A metal channel is screwed down onto two pillars and holds a robot's two battery blocks from above. It comes to rest on the pillars, so its height is fixed, but the blocks' height isn't.

What the piece between channel and blocks must do:
- Fill a gap of 7 mm, which varies by 2 mm either way with the make of battery, and still press at the largest gap.
- Bridge the 15 mm gap between the blocks and press on both.
- Fit the channel's underside: 124 mm long, flat over a width of 65 mm.
- Let through the pillars, hexagonal and 12 mm across flats, 48 mm either side of the middle.
- Keep clear of the battery poles, whose covers start 67 mm from the middle.

Supply: ten pieces a year.

The gap runs from 5 to 9 mm, so the pad has to be soft and thicker than 9 mm. Closed-cell foam of 10 mm is still squeezed by 1 mm at the widest gap, by 3 mm at the usual one and by half at the narrowest.

It is 64 mm wide, to stay on the channel's flat between the bends, and so lies 24.5 mm onto each block. At 124 mm it is as long as the channel and ends 5 mm short of the pole covers.

Two 16 mm holes clear the pillars' corners, which measure 13.9 mm, and leave 6 mm of foam to the ends. The pillars also keep the pad in place while the channel goes on. The outline is simple and is laser-cut from sheet, with 6 mm corners.

The part in OpenSCAD (millimetres):

```openscad
// Clamp pad.

$fn = 96;

SIDES = [-1, 1];  // left, right
CLAMP = [76, 124];
PILLAR_Y = 48;
PILLAR_AF = 12;
CLAMP_FOAM_T = 10;

w = CLAMP[0] - 12;
h = CLAMP[1];
thickness = CLAMP_FOAM_T;
eps = 0.01;

module oblong(w, h, r) {
    offset(r) square([w - 2 * r, h - 2 * r], center = true);
}

difference() {
    linear_extrude(thickness) oblong(w, h, 6);
    for (s = SIDES)
        translate([0, s * PILLAR_Y, -eps])
            cylinder(d = PILLAR_AF + 4, h = thickness + 2 * eps);
}
```
